A joystick drive stands on a bracket beside an excavator's seat. Two of these posts, one behind the other, carry each bracket. Heights are from the axis of the cross beam below.
- The beam is a 22.2 mm tube that runs from side to side. The post stands permanently on it.
- The bracket has a sleeve on each post, 36 mm long with a 19.4 mm bore. An 8 mm pin holds it from front to back.
- The sleeve's middle must be settable over at least 50 mm, up to 86 mm, in steps of 20 mm or less. It must not foul the joint with the beam.
- Worst load at the sleeve: 600 N sideways, 160 N fore and aft, and 10 N m of sideways tilt.
- The cab is wet and shaken.
- 80 are needed a year.

The sleeve's bore asks for 19 mm stock, which leaves 0.3 mm of play. I use 6061-T6 tube with a thick 4 mm wall, sawn, coped to sit on the beam, drilled in a jig and welded.

The foot decides the wall. With the sleeve at 86 mm, its middle is 75 mm above the beam's top. Sideways that gives 600 × 75 + 10,000 = 55 N m, fore and aft 12 N m, together 56 N m. On 602 mm³ this is 93 MPa, and 6061 keeps roughly 100 MPa beside a weld, so there is little to spare.

Four holes at 32, 50, 68 and 86 mm give 54 mm of height in steps of 18 mm. On the lowest, the sleeve ends 2.9 mm above the beam, which leaves room for the weld. On the highest, it ends 1 mm below the post's top at 105 mm. The cope's tips are cut square, so no thin points are left to burn away in welding.

The part in build123d (millimetres):

```python
"""Post."""

import math
from build123d import *

X = Vector(1, 0, 0)
Y = Vector(0, 1, 0)
LOW = (Align.CENTER, Align.CENTER, Align.MIN)
DRILL_POINT = 140
TUBE = 22.225
PIN_HOLE = 8.2
POST = 19.05
POST_WALL = 4
POST_TIP = 6.5
POST_TOP = 105
POST_PITCH = 18
POST_HOLES = [32 + k * POST_PITCH for k in range(4)]  # on the lowest, a sleeve clears the post's weld


def facing(at, along, across=None):
    """A place at a point, with its z along a direction."""
    return Plane(at, x_dir=across, z_dir=along).location


def hole(at, along, d, depth, lead=0, point=False):
    """Cuts a round hole from a face: lead is the chamfer at its mouth, point leaves the drill's cone."""
    r = d / 2
    mouth = [(r + lead, 0), (r, lead)] if lead else [(r, 0)]
    tip = depth + (r / math.tan(math.radians(DRILL_POINT / 2)) if point else 0)
    half = Face(Wire.make_polygon([(a, 0, b) for a, b in [(0, 0), *mouth, (r, depth), (0, tip)]]))
    add(facing(at, along) * Solid.revolve(half, 360, Axis.Z), mode=Mode.SUBTRACT)


def through(at, along, d, length=80):
    """Cuts a round hole both ways from a point."""
    hole(Vector(at) - along * length / 2, along, d, length)


def pipe(d, wall, start, end):
    """Adds a length of round tube along z."""
    with Locations((0, 0, start)):
        Cylinder(d / 2, end - start, align=LOW)
        Cylinder(d / 2 - wall, end - start, align=LOW, mode=Mode.SUBTRACT)


with BuildPart() as post:
    pipe(POST, POST_WALL, POST_TIP, POST_TOP)
    through((0, 0, 0), X, TUBE)
    for z in POST_HOLES:
        through((0, 0, z), Y, PIN_HOLE)

result = post.part
```
